We need the stem that carries a small pointer in front of a surgical robot.

Zero is the front face of its holder, z forward. The stem sits in an insulating bush, 20 mm across, flush with that face; the bush has a 10 mm bore, 10 mm deep, and a cross hole for a 3 mm pin at z = −5. The metal round the bush must not touch the stem. At z = 173 the pointer, a hardened 3 mm pin, passes squarely through the stem, parallel to the cross pin. It is soldered in with tin-silver.

The surgeon must see past the front half. A touch of 1 N should bend the stem by no more than about 0.02 mm, and a 30 N knock at the pointer must leave no bend. It is cleaned with disinfectant after every case. 60 a year.

Cleaning calls for stainless, and a slim stem that is handled and wiped after every case should be hard, against dents and scratches. I turn it from 420 and harden it to 50 HRC; soft solder at the pointer does not undo that.

The rear third is thick, where it blocks no view: 16 mm at the holder, tapering to 14 mm at z = 62. It then steps to 10 mm and tapers to 7 mm at the front. The stem as a whole bends about 0.01 mm under 1 N.

The shank is 10 mm across, ground to the bush, and 9.5 mm long, so the shoulder seats before the shank bottoms. The 16 mm shoulder rests on the 20 mm bush and stays 2 mm from the metal round it.

A 30 N knock gives 30 × 173 = 5.2 N m at the shoulder, about 100 MPa across the pin hole in the shank. Even soft 304 would stand that, as it yields at about 200 MPa; 420 at 50 HRC yields above 1300 MPa, so the knock leaves no bend.

The pointer's hole is reamed to 3.03 mm to leave room for solder. The 3 mm pin hole lies parallel to it.

The model, in CadQuery:

```python
"""Probe, along z. The front face of its holder, the brief's zero, lies at z = 70 here (MOUNT_TO)."""

import cadquery as cq

FIT = 0.03  # a spigot is this much under its bore
LEAD_IN = 0.5

FRONT_PLATE_TO = 58
MOUNT_TO = 70
PROBE_SHANK = 10
PROBE_TIP = 250
PROBE = [(8, MOUNT_TO), (7, 132), (5, 134), (3.5, PROBE_TIP - LEAD_IN), (3, PROBE_TIP)]
POINTER_Z = PROBE_TIP - 7
POINTER_D = 3
PROBE_BUSH_FLOOR = 2
PROBE_PIN, PROBE_PIN_SPOT = (3, 12), (0, MOUNT_TO - 5)  # a cross pin keeps and clocks the probe in the bush, and ends well short of the mount


def spigot(d, start, end):
    """A pilot that goes down from a face at start, with its lead-in."""
    r = (d - FIT) / 2
    return [(r, start), (r, end + LEAD_IN), (r - LEAD_IN, end)]


PROBE_END = FRONT_PLATE_TO + PROBE_BUSH_FLOOR + 0.5
PROBE_PROFILE = PROBE[::-1] + spigot(PROBE_SHANK, MOUNT_TO, PROBE_END)

probe = (
    cq.Workplane("XZ")
    .polyline([*PROBE_PROFILE, (0, PROBE_END), (0, PROBE_TIP)])
    .close()
    .revolve(360, (0, 0), (0, 1))
)

pointer_hole = (
    cq.Workplane("XZ")
    .center(0, POINTER_Z)
    .circle((POINTER_D + FIT) / 2)  # room for tin-silver solder, which leaves the hardness
    .extrude(PROBE_SHANK, both=True)
)
pin_hole = (
    cq.Workplane("XZ")
    .center(*PROBE_PIN_SPOT)
    .circle(PROBE_PIN[0] / 2)
    .extrude(PROBE_SHANK, both=True)
)

result = probe.cut(pointer_hole).cut(pin_hole)
```
